In the first joint of a robot arm, this gear passes the motor's torque to the input sleeve of a hollow reducer, running in grease at up to 980 rpm with 67 Nm at peak. From the sleeve's end face upward, it is centred on a 68 mm spigot 4 mm high and held by six M5 threads on a 110 mm circle; a 30-tooth pinion of module 1.5 meshes at a centre distance of 90 mm, and an 80 × 100 × 10 mm ball bearing, fitted before the gear is screwed down, supports it from 24 to 34 mm. A fixed 60 mm tube passes through the middle, the housing is 148 mm wide round the teeth, and 120 gears are needed a year.

A centre distance of 90 mm with 30 teeth of module 1.5 leaves 90 teeth, a ratio of 3 and a tip diameter of 138 mm, inside the 148 mm room. At the pitch radius the peak force is 67 Nm / 0.0675 m = 990 N, spread over a 16 mm face.

I turn the blank from 16MnCr5, hob the teeth, then harden and grind, so that they last in continuous running.

The hub is ground to 80.02 mm for a press fit in the bearing, which rests on an 86 mm shoulder. The 68 mm bore runs right through and leaves 4 mm round the tube.

The bearing is already on when the screws go in. Their 10 mm seats therefore lie just outside its 100 mm ring, sunk 8 mm so that the heads are covered, with 8 mm of web below.

CAD program (build123d, mm):

```python
"""Centre gear."""

import math
from dataclasses import dataclass
from build123d import *

X, Y, Z = Vector(1, 0, 0), Vector(0, 1, 0), Vector(0, 0, 1)
CUT = Mode.SUBTRACT
LEAD = 0.6  # lead-in chamfer of seats and spigots
REAM = 0.2  # what a drill leaves for the reamer
PITCH = {3: 0.5, 4: 0.7, 5: 0.8, 6: 1.0, 8: 1.25, 10: 1.5, 12: 1.75, 20: 1.5}
TAP_DRILL = {3: 2.5, 4: 3.3, 5: 4.2, 6: 5.0, 8: 6.8, 10: 8.5, 12: 10.2, 20: 18.5}
CLEAR = {4: 4.5, 5: 5.5, 6: 6.6, 8: 9, 10: 11, 12: 13.5}
RUN_OUT = 3.5  # pitches drilled beyond a blind thread
POINT = 0.18  # height of a 140 degree drill point, in diameters


def polar(r, angle):
    return r * math.cos(math.radians(angle)), r * math.sin(math.radians(angle))


def spaced(count, first=0):
    return [first + 360 * k / count for k in range(count)]


def around(centre, axis, r, angles):
    """Points on a circle about X (from y to z), Y (from x to z) or Z (from x to y)."""
    u, v = (Y, Z) if axis == X else (X, Z) if axis == Y else (X, Y)
    return [Vector(centre) + u * a + v * b for a, b in (polar(r, angle) for angle in angles)]


def moved(points, by):
    return [Vector(p) + by for p in points]


def rod(at, way, d, start, end):
    return Solid.make_cylinder(d / 2, end - start, Plane(Vector(at) + way * start, z_dir=way))


def cone(at, way, d0, d1, start, end):
    return Solid.make_cone(d0 / 2, d1 / 2, end - start, Plane(Vector(at) + way * start, z_dir=way))


def turned(profile, at=(0, 0, 0), way=Z):
    """A body of revolution from (diameter, height) corners."""
    outline = Wire.make_polygon([(d / 2, 0, h) for d, h in profile])
    return Solid.revolve(Face(outline), 360, Axis.Z).moved(Plane(at, z_dir=way).location)


@dataclass
class Holes:
    """Equal holes that enter at the points "at", against the direction "out".
    kind: "through", "blind", "tap" (blind), "tap through", "ream" (blind, H7), "ream through", "seat" (flat, cleared over depth above the point) or "sink"."""
    at: list
    out: Vector
    d: float
    depth: float
    kind: str = "through"

    def solids(self):
        r, deep = self.d, -self.depth
        if self.kind == "seat":
            return [rod(p, self.out, r, 0, self.depth) for p in self.at]
        if self.kind == "sink":
            return [cone(p, self.out, 0.01, r + 1, -r / 2, 0.5) for p in self.at]
        if self.kind == "blind":
            return [turned([(0, 1), (r, 1), (r, deep), (0, deep - POINT * r)], p, self.out) for p in self.at]
        if self.kind in ("tap", "ream"):
            core, end = (TAP_DRILL[r], deep - RUN_OUT * PITCH[r]) if self.kind == "tap" else (r - REAM, deep - 1)
            shape = [(0, 1), (r, 1), (r, deep), (core, deep), (core, end), (0, end - POINT * core)]
            return [turned(shape, p, self.out) for p in self.at]
        return [rod(p, self.out, r, deep - 0.5, 1) for p in self.at]

    def from_behind(self):
        """The same through holes, entered from their other end."""
        return Holes(moved(self.at, self.out * -self.depth), -self.out, self.d, self.depth, self.kind)

    def threads(self):
        """The entries for a bought unit's tapped holes."""
        return [{"male": False, "d": self.d, "pitch": PITCH[self.d], "from": list(p), "to": list(p - self.out * self.depth)} for p in self.at]


@dataclass
class Bore:
    """A round seat or, with no depth, a faced circle. cored: the hole that is there before; above: metal over the mouth; ramp: the lead-in's angle to the axis."""
    at: tuple
    out: Vector
    d: float
    depth: float = 0
    cored: float = 0
    above: float = 0
    lead: float = 0
    ramp: float = 45

    @property
    def lead_depth(self):
        return self.lead / math.tan(math.radians(self.ramp))

    def solids(self):
        mouth = [(self.d + 2 * self.lead, self.above + 0.5), (self.d + 2 * self.lead, 0), (self.d, -self.lead_depth)] if self.lead else [(self.d, self.above + 0.5)]
        return [turned([(0, self.above + 0.5), *mouth, (self.d, -self.depth), (0, -self.depth)], self.at, self.out)]


def machine(*features):
    """Takes the features out of the part being built."""
    add([solid for feature in features for solid in feature.solids()], mode=CUT, clean=False)


J1_MODULE = 1.5
J1_GEAR_TEETH = 90
BACKLASH = 0.08
GEAR_W = 16
GEAR_BORE = 68
GEAR_HUB = 80.02
GEAR_SHOULDER = 86
GEAR_SHOULDER_H, GEAR_H = 24, 34
GEAR_SEATS = Holes(around((0, 0, 8), Z, 55, spaced(6)), Z, 10, GEAR_W - 8, "seat")  # the screws pass outside the bearing, which is pressed on first
GEAR_HOLES = Holes(GEAR_SEATS.at, Z, CLEAR[5], 8)


def flank(module, teeth, backlash, count=5):
    """Points (radius, half the tooth's angle) up an involute flank of 20 degrees."""
    pitch_r = module * teeth / 2
    base, root, tip = pitch_r * math.cos(math.radians(20)), pitch_r - 1.25 * module, pitch_r + module
    unrolled = lambda r: math.tan(a := math.acos(min(base / r, 1))) - a
    half = lambda r: math.degrees((math.pi * module / 2 - backlash) / (2 * pitch_r) + unrolled(pitch_r) - unrolled(r))
    low = max(base, root + 0.25 * module)
    return [(root, half(low) + math.degrees(0.17 * module / root))] + [(r, half(r)) for r in (low + (tip - low) * (k / (count - 1)) ** 1.3 for k in range(count))]


def toothed(module, teeth, z0, z1):
    """A spur gear with a tooth on +x."""
    side, edges = flank(module, teeth, BACKLASH), []
    for turn in spaced(teeth):
        up, down = ([Vector(*polar(r, turn + way * a), z0) for r, a in side] for way in (-1, 1))
        after = Vector(*polar(side[0][0], turn + 360 / teeth - side[0][1]), z0)
        edges += [Edge.make_line(*up[:2]), Edge.make_three_point_arc(up[1], up[3], up[5]), Edge.make_line(up[5], down[5]),
                  Edge.make_three_point_arc(down[5], down[3], down[1]), Edge.make_line(down[1], down[0]), Edge.make_line(down[0], after)]
    return Solid.extrude(Face(Wire(edges)), Z * (z1 - z0))


with BuildPart() as gear:
    add(toothed(J1_MODULE, J1_GEAR_TEETH, 0, GEAR_W))
    add(turned([(0, 1), (GEAR_SHOULDER, 1), (GEAR_SHOULDER, GEAR_SHOULDER_H), (GEAR_HUB, GEAR_SHOULDER_H), (GEAR_HUB, GEAR_H - LEAD), (GEAR_HUB - 2 * LEAD, GEAR_H), (0, GEAR_H)]))
    machine(Bore((0, 0, 0), -Z, GEAR_BORE, GEAR_H + 1, lead=LEAD), GEAR_SEATS, GEAR_HOLES)

result = gear.part
```
